- Job: stop two wire couplings inside a snake robot's link from working apart or shifting.
- Datum: the servo's flat face under the middle of the supply coupling; x runs toward the tail.
- Supply coupling: 10.2 mm along x, 15 mm across, 5.2 mm high. Two 3 mm solder cups at x = ±2.5 stick out 2.7 mm at each end, with wires.
- Video coupling: 3.6 mm across and 22 mm long, lying crosswise at x = -8.7, its underside level with the face.
- A fixed rim overhangs everything ahead of x = -6.6, about 9 mm above the face. A wall stands at x = -10.85. Close under the rim, about 8 mm above the face, four bus wires cross over the video coupling.
- The outer shells close last, at 26 mm radius about the spine. Their screw bosses stand from x = 6.35 toward the tail. The spine runs 17 mm below the face.
- Load: stray pulls on the wires only.
- It must come off by hand once the shells are open. 18 a year.

The shells already close over this spot, so the keeper needs no screw. It fills the space between coupling and shell: its back is rounded to 25.8 mm radius, 0.2 mm under the skin. Its rear wall has only 0.05 mm to the shells' bosses, but the lip leaves it 0.2 mm to give way forward.

A pocket of 10.4 x 15.4 x 5.4 mm drops over the mated supply coupling. This is done 5 mm behind their place, as the lip can't drop past the rim; then both slide forward together, and they come off the same way. Its end walls, 1.2 mm thick, stand behind both housings, so they can't part. Slots 3.4 mm wide in those walls let the solder cups and wires out.

A lip, 1.2 mm thick and 15 mm wide, reaches forward under the rim. Its underside is 3.8 mm above the servo, just over the 3.6 mm video coupling, and holds it down. Nothing stands behind that coupling's halves: against a pull along the wire, only their own snap keeps them together, and the pair can slide along its own length. Here the keeper as drawn misses its job. Each half sticks out 3.5 mm beside the lip, and there a dab of neutral-cure silicone must bond it to the floor under it. The dabs must stay clear of the keeper and the bus wires, and peel off by hand.

It is printed in ABS on its flat rear wall with the lip upward, and supports in the pocket.

CAD program (FreeCAD, mm):

```python
"""Plug keeper. Lies over a mated supply coupling, so that its halves can't part. Its lip reaches under the fixed rim and holds
the video coupling down, and the shells shut it in. Its origin is under the coupling's middle, on the servo's face"""

import math

import FreeCAD as App
import Part
from FreeCAD import Vector

BODY_R = 28
WALL = 2
PLAY = 0.2  # round what a printed piece holds
SERVO_H = 34
RIM_X = 30.5  # the wall under the rim; like XT_X, it counts from the link's front joint
XT_W = 10.2
XT_H = 5.2
XT_L = 15
XT_PITCH = 5
CUP_D = 3
XT_X = 41.35
KEEPER_WALL = 1.2
MMCX = (3.6, 22)  # diameter and length of the video coupling, mated; it lies under the keeper's lip
FAR = 4 * BODY_R

# the block, with its top rounded to fit the shells
x0 = -XT_W / 2 - KEEPER_WALL
half_l = XT_L / 2 + PLAY + KEEPER_WALL
top_r = BODY_R - WALL - PLAY
side_z = math.sqrt(top_r**2 - half_l**2) - SERVO_H / 2
left = Vector(x0, -half_l, side_z)
right = Vector(x0, half_l, side_z)
arc = Part.Arc(left, Vector(x0, 0, top_r - SERVO_H / 2), right).toShape()
sides = Part.makePolygon([right, Vector(x0, half_l, 0), Vector(x0, -half_l, 0), left])
profile = Part.Face(Part.Wire([arc] + sides.Edges))
keeper = profile.extrude(Vector(XT_W + 2 * KEEPER_WALL, 0, 0))

# the lip
lip_x = RIM_X + PLAY - XT_X
lip = Part.makeBox(x0 - lip_x, XT_L, KEEPER_WALL, Vector(lip_x, -XT_L / 2, MMCX[0] + PLAY))
keeper = keeper.fuse(lip).removeSplitter()

# room for the coupling
width = XT_W + PLAY
length = XT_L + 2 * PLAY
keeper = keeper.cut(Part.makeBox(width, length, XT_H + PLAY, Vector(-width / 2, -length / 2, 0)))

# slots for the cups at its ends
slot_w = CUP_D + 2 * PLAY
for x in (-XT_PITCH / 2, XT_PITCH / 2):
    slot = Part.makeBox(slot_w, FAR, (XT_H + CUP_D) / 2 + PLAY, Vector(x - slot_w / 2, -FAR / 2, 0))
    keeper = keeper.cut(slot)

result = keeper.removeSplitter()
Part.show(result)
```
